Between the two covers of a steering servo, 35.4 mm apart, this part forms the side walls, surrounds the motor and spreads its 2.7 W of heat; it must pass a 66.5 x 30.5 mm opening and meet IP65, at 20,000 a year. Positions are from the case's centre: the 24.4 mm motor stands upright at x = 13.15, four M2.5 screws run the full height at (±28.8, ±10.8) with 200 N each, and two M2 screws from above at (-8.5, ±12.7) end 6.2 mm below the upper joint. A gear deck of 62.8 x 26.8 mm and 7.8 mm height, notched to a radius of 2.2 mm round each M2 screw, lies in the top and must be clamped hard against the upper cover, a circuit board needs a stop for its upper face 3.6 mm above the lower joint, the lower cover's lip reaches 2.1 mm up inside the walls with 0.2 mm of play a side and backs the lower seal, and the seals are a 0.9 mm cord above and a strip 0.8 mm wide and 2 mm high below.

Heat and a constant outline both point to an aluminium extrusion. The section is 66 x 30 mm with 1.5 mm walls and includes a 25 mm motor cradle, which leaves a 0.3 mm gap for heat paste. It also has two ribs for the M2 threads and four 3.4 mm screw channels. The channels are open along one side, so the die needs no thin closed cores there.

Sawn lengths are milled at both ends. A pocket 3.6 mm deep from below turns the ends of cradle, ribs and channels into ledges for the board. The upper pocket takes the deck. I make the case 35.25 mm long, 0.15 mm short of the space, so the deck stands proud and takes the clamping force.

Each gasket lies in a rebate at the inner edge: 0.55 mm deep plus the gap for the cord, squeezed 0.2 mm, and 1.55 mm for the strip, squeezed 0.45 mm. Anodising protects the outside.

The model, in CadQuery:

```python
"""Middle case."""

import math
import cadquery as cq

CASE_L, CASE_W, CASE_R = 66, 30, 2
MIDDLE_H = 35.4
WALL = 1.5  # of the middle case
ROOM_L, ROOM_W, ROOM_R = CASE_L - 2 * WALL, CASE_W - 2 * WALL, 2
SEAM = 0.15  # the middle case stops this short of the top cover, so that the screws clamp the deck
MILL_R = 1.6  # inside corners of the middle case's pockets
LEAD_IN = 0.3  # chamfer at seats and pilots
CASE_SCREW_X, CASE_SCREW_Y = 28.8, 10.8
CASE_SCREWS = [(i * CASE_SCREW_X, j * CASE_SCREW_Y) for i in (-1, 1) for j in (-1, 1)]
TOP_SCREW_X, TOP_SCREW_Y = -8.5, 12.7
TOP_SCREWS = [(TOP_SCREW_X, j * TOP_SCREW_Y) for j in (-1, 1)]
TOP_SCREW_D = 2
RIB_R = 2.1  # ribs that carry the top screws
GROOVE_W = 1.05
GROOVE_H = 0.7
LOWER_GROOVE_W = 0.9
LOWER_GROOVE_H = 1.55


def centres(module, pinion, wheel):
    return module * (pinion + wheel) / 2


OUTPUT_X = -17
CENTRE_X = OUTPUT_X + centres(0.7, 14, 35)
MOTOR_X = CENTRE_X + centres(0.4, 11, 54)
MOTOR_D = 24.4
DECK_H = 7.8
CRADLE_D, CRADLE_WALL, CRADLE_GAP = MOTOR_D + 0.6, 1.2, 100  # as extruded; the gap, in degrees, faces the end wall
CHANNEL_D, CHANNEL_R, CHANNEL_SLIT, DIE_R = 3.4, 3, 2.2, 0.4
LEDGE_H, RIB_TAP_DEPTH = 3.6, 6.3


def uprights(body, x, y):
    """The upright edges at (+-x, +-y)."""
    return body.edges("|Z").filter(
        lambda e: abs(abs(e.Center().x) - x) < 0.01 and abs(abs(e.Center().y) - y) < 0.01
    )


def blend_points(y, radius, blend):
    """Where the blend between a round, centred at height y, and the wall ends:
    its distance along the wall, then the distance and height of its end on the round."""
    drop = y - (ROOM_W / 2 - blend)
    reach = math.sqrt((radius + blend) ** 2 - drop**2)
    share = radius / (radius + blend)
    return reach, reach * share, y - drop * share


def past_rib(outline):
    """Continue an outline along the wall and round the rib for a top screw."""
    reach, dx, y = blend_points(TOP_SCREW_Y, RIB_R, MILL_R)
    return (
        outline.lineTo(TOP_SCREW_X - reach, ROOM_W / 2)
        .radiusArc((TOP_SCREW_X - dx, y), MILL_R)
        .radiusArc((TOP_SCREW_X + dx, y), -RIB_R)
        .radiusArc((TOP_SCREW_X + reach, ROOM_W / 2), MILL_R)
    )


def pocket(z, height, rebate=0.0):
    """The inside of the case wall, without ribs."""
    return (
        cq.Workplane("XY", origin=(0, 0, z))
        .rect(ROOM_L + 2 * rebate, ROOM_W + 2 * rebate)
        .extrude(height)
        .edges("|Z")
        .fillet(ROOM_R + rebate)
    )


def middle_section(height):
    """The extruded section: wall, motor cradle, screw ribs and four open screw channels."""
    boss_x, boss_y = CASE_SCREW_X - CHANNEL_R, CASE_SCREW_Y - CHANNEL_R
    inner, outer = CRADLE_D / 2, CRADLE_D / 2 + CRADLE_WALL
    reach, dx, y = blend_points(0, outer, 2 * DIE_R)
    gap = math.radians(CRADLE_GAP / 2)

    # the space between the end wall and the back of the cradle
    gear_room = (
        past_rib(
            cq.Workplane("XY")
            .moveTo(-ROOM_L / 2, 0)
            .lineTo(-ROOM_L / 2, boss_y)
            .lineTo(-boss_x, boss_y)
            .lineTo(-boss_x, ROOM_W / 2)
        )
        .lineTo(MOTOR_X - reach, ROOM_W / 2)
        .radiusArc((MOTOR_X - dx, y), 2 * DIE_R)
        .radiusArc((MOTOR_X - outer, 0), -outer)
        .mirrorX()
        .extrude(height)
    )
    # the bore of the cradle and the space in front of its gap
    motor_room = (
        cq.Workplane("XY")
        .moveTo(MOTOR_X - inner, 0)
        .radiusArc((MOTOR_X + inner * math.cos(gap), inner * math.sin(gap)), inner)
        .lineTo(MOTOR_X + outer * math.cos(gap), outer * math.sin(gap))
        .radiusArc((MOTOR_X + dx, y), -outer)
        .radiusArc((MOTOR_X + reach, ROOM_W / 2), 2 * DIE_R)
        .lineTo(boss_x, ROOM_W / 2)
        .lineTo(boss_x, boss_y)
        .lineTo(ROOM_L / 2, boss_y)
        .lineTo(ROOM_L / 2, 0)
        .mirrorX()
        .extrude(height)
    )
    section = (
        cq.Workplane("XY")
        .rect(CASE_L, CASE_W)
        .extrude(height)
        .edges("|Z")
        .fillet(CASE_R)
        .cut(gear_room)
        .cut(motor_room)
    )

    # a boss round each long screw, joined to both walls of its corner
    section = uprights(section, boss_x, boss_y).fillet(CHANNEL_R)
    section = uprights(section, boss_x, ROOM_W / 2).fillet(2 * DIE_R)
    section = uprights(section, ROOM_L / 2, boss_y).fillet(2 * DIE_R)

    channel = (
        cq.Workplane("XY")
        .circle(CHANNEL_D / 2)
        .extrude(height)
        .union(
            cq.Workplane("XY").box(
                CHANNEL_R + DIE_R, CHANNEL_SLIT, height, centered=(False, True, False)
            )
        )
    )
    for sx, sy in CASE_SCREWS:
        angle = math.degrees(math.atan2(-math.copysign(1, sy), -math.copysign(1, sx)))
        section = section.cut(
            channel.rotate((0, 0, 0), (0, 0, 1), angle).translate((sx, sy, 0))
        )

    # the slits and the ends of the cradle are the only oblique flats
    return section.faces("not (|X or |Y or |Z or %CYLINDER)").edges("|Z").fillet(DIE_R)


case = middle_section(MIDDLE_H - SEAM)

# pockets: below for the board, above for the deck
case = case.cut(pocket(0, LEDGE_H))
deck = (
    past_rib(
        cq.Workplane("XY", origin=(0, 0, MIDDLE_H - DECK_H))
        .moveTo(-ROOM_L / 2, 0)
        .lineTo(-ROOM_L / 2, ROOM_W / 2)
    )
    .lineTo(ROOM_L / 2, ROOM_W / 2)
    .lineTo(ROOM_L / 2, 0)
    .mirrorX()
    .extrude(DECK_H)
)
case = case.cut(uprights(deck, ROOM_L / 2, ROOM_W / 2).fillet(ROOM_R))

# lead-in of the motor cradle
mouth = (
    cq.Workplane("XZ", origin=(MOTOR_X, 0, MIDDLE_H - DECK_H))
    .polyline(
        [(0, 0), (CRADLE_D / 2 + LEAD_IN, 0), (CRADLE_D / 2, -LEAD_IN), (0, -LEAD_IN)]
    )
    .close()
    .revolve(360, (0, 0, 0), (0, 1, 0))
)
case = case.cut(mouth)

# gasket rebates
case = case.cut(pocket(0, LOWER_GROOVE_H, LOWER_GROOVE_W))
case = case.cut(pocket(MIDDLE_H - GROOVE_H, GROOVE_H, GROOVE_W))

# M2 threads for the top screws
case = case.cut(
    cq.Workplane("XY", origin=(0, 0, MIDDLE_H - GROOVE_H))
    .pushPoints(TOP_SCREWS)
    .circle(TOP_SCREW_D / 2)
    .extrude(-RIB_TAP_DEPTH)
)

result = case
```
